Design the face cam that holds a drone's rear arm at both ends of its 176° fold. It sits in the arm and turns with it. Datum: z = 0 at the seat's floor, z toward the follower, +x at mid-fold.

- Seat: for the first 1 mm a 7.7 mm bore with two flats 6.56 mm apart, square to x; above that a 7.92 mm bore, up to the arm's face at z 2.0.
- Fixed housing: your part turns in its 8.1 mm bore from z 2.3 to 4.0, whose mouth is chamfered as far as z 2.55, with up to 140 N radially.
- Pin: 2.95 mm, through the middle.
- Follower: one tooth of glass-filled nylon within 3.1 mm radius, tip ±4° wide, flanks rising 0.036 mm per degree. At each stop its tip is at z 2.25, under 23 N. It can lift 1.6 mm.

Press the arm on each stop with about 50 N mm, and allow 12° of play beyond. Greased. 100,000 a year.

The follower is glass-filled nylon, so the cam is acetal, which slides well against it. Moulding gives the helical ramps at no extra work.

A stop torque of about 50 N mm from 23 N needs a steep ramp: 23 × 0.036 × 57.3 = 47 N mm. This ramp has the slope of the tooth's flank, so they meet on a face and not on an edge. It runs on 12° past each stop, and the arm is still pressed home when parts have play. Toward mid-fold a gentler ramp leads to the crest at z 3.85, which uses the 1.6 mm of lift.

There is one lobe, since 176° + 2 × 12° = 200° is more than the half turn that two lobes would leave.

Round the ramps stands a rim, 8 mm outside and 6.4 mm inside, as the housing's journal. It bears 140 / (8 × 1.1) = 16 MPa. The same diameter presses into the seat with 0.08 mm of interference, and a flatted foot stops it turning.

The model, in build123d:

```python
"""Rear hinge cam."""

from functools import cache
from math import atan2, cos, radians, sin, tan
from build123d import *

DRAFT = 0.7
REAR_FOLD = 176
CAM_D = 8
CAM_FLATS = 6.6
CAM_FOOT = 1
CAM_H = 3.85
CAM_R = 3.2
CAM_LEAD, CAM_STEEP, CAM_PRELOAD, CAM_CREST = 0.036, 20, 12, 2  # mm a degree on the steep ramp; degrees of it before the stop, and beyond it; half the crest
REAR_STROKE = 1.6
TOOTH_TIP = 4
PIN_D = 3


def slope(angle):
    return tan(radians(angle))


def polar(r, angle):
    return r * cos(radians(angle)), r * sin(radians(angle))


def oblong(w, h, r=0.0, at=(0, 0)):
    return [(at[0] + i * w / 2, at[1] + j * h / 2, r) for i, j in ((1, -1), (1, 1), (-1, 1), (-1, -1))]


def outline(points, inset=0.0, z=0.0, on=Plane.XY):
    """A closed wire through anticlockwise corners (x, y) or (x, y, radius), moved inward by inset."""
    corners = []
    for before, p, after in zip([points[-1], *points], points, [*points[1:], points[0]]):
        here = Vector(p[0], p[1], z)
        a, b = (here - Vector(*before[:2], z)).normalized(), (Vector(*after[:2], z) - here).normalized()
        turn = atan2(a.cross(b).Z, a.dot(b))
        inward = Vector(-a.Y - b.Y, a.X + b.X).normalized()
        here += inward * (inset / cos(turn / 2))
        if len(p) < 3 or not p[2]:
            corners.append([here])
            continue
        way = 1 if turn > 0 else -1
        r = max(p[2] - way * inset, 0.2)
        run = r * tan(abs(turn) / 2)
        corners.append([here - a * run, here + inward * (way * r * (1 / cos(turn / 2) - 1)), here + b * run])
    edges = []
    for corner, following in zip(corners, [*corners[1:], corners[0]]):
        if len(corner) == 3:
            edges.append(Edge.make_three_point_arc(*corner))
        if (following[0] - corner[-1]).length > 1e-5:
            edges.append(Edge.make_line(corner[-1], following[0]))
    return on.location * Wire(edges)


def stack(levels, on=Plane.XY):
    """A solid with straight flanks through levels of (height, corners, inset)."""
    return Solid.make_loft([outline(points, inset, z, on) for z, points, inset in levels], ruled=True)


def slab(points, wide, narrow, draft=DRAFT, inset=0.0, on=Plane.XY):
    """An outline drawn from its wide end to its narrow end, with draft."""
    if not draft:
        return Solid.extrude(Face(outline(points, inset, wide, on)), on.z_dir * (narrow - wide))
    return stack([(wide, points, inset), (narrow, points, inset + abs(narrow - wide) * slope(draft))], on)


def peg(d, wide, narrow, at=(0, 0), draft=DRAFT, on=Plane.XY):
    """A round boss or core pin, d across at its wide end."""
    base = Plane(on.from_local_coords((*at, wide)), x_dir=on.x_dir, z_dir=on.z_dir * (1 if narrow > wide else -1))
    length = abs(narrow - wide)
    return Solid.make_cone(d / 2, d / 2 - length * slope(draft), length, base) if draft else Solid.make_cylinder(d / 2, length, base)


def turned(profile, on=Plane.XY):
    """A body of revolution from (radius, height) corners."""
    return on.location * Solid.revolve(Face(outline(profile, on=Plane.XZ)), 360, Axis.Z)


def keyed(d, flats, wide, narrow, draft=0.5, on=Plane.XY):
    """A round plug with two flats."""
    return (peg(d, wide, narrow, draft=draft, on=on) & slab(oblong(flats, 2 * d), wide, narrow, draft, on=on)).solid()


def ramps(low, high, wide, narrow):
    """A lobe about +x between two heights, whose helical flanks close in from one half angle to the other."""
    def fan(f):
        a = wide + (narrow - wide) * f
        return outline([*(polar(6, a * k / 2) for k in range(-2, 3)), polar(1, a), (0.3, 0), polar(1, -a)], z=low + (high - low) * f)
    return Solid.make_loft([fan(k / 5) for k in range(6)])


def face_cam(fold, stroke, lobes):
    """Its crest lies along x. From there a gentle ramp and then a steep one lead to each stop, and on beyond it."""
    rest, knee = fold / 2 - TOOTH_TIP, CAM_H - stroke + CAM_STEEP * CAM_LEAD
    floor, r = CAM_H - stroke - CAM_PRELOAD * CAM_LEAD, CAM_D / 2
    lobe = ramps(floor, knee, rest + CAM_PRELOAD, rest - CAM_STEEP) + ramps(knee, CAM_H, rest - CAM_STEEP, CAM_CREST)
    with BuildPart() as p:
        add([keyed(CAM_D - 0.3, CAM_FLATS, CAM_FOOT, 0), turned([(0, CAM_FOOT), (r, CAM_FOOT), (r, CAM_H - 0.2), (r - 0.2, CAM_H), (CAM_R, CAM_H), (CAM_R, floor), (0, floor)])])
        add([lobe.rotate(Axis.Z, 180 * k) & peg(2 * CAM_R + 0.4, 0, CAM_H + 1, draft=0) for k in range(lobes)])
        add(peg(PIN_D + 0.05, -1, 5, draft=0), mode=Mode.SUBTRACT)
    return p.part


@cache
def make_rear_hinge_cam():
    """One lobe, since the fold and both preloads take more than half a turn."""
    return face_cam(REAR_FOLD, REAR_STROKE, 1)


result = make_rear_hinge_cam()
```
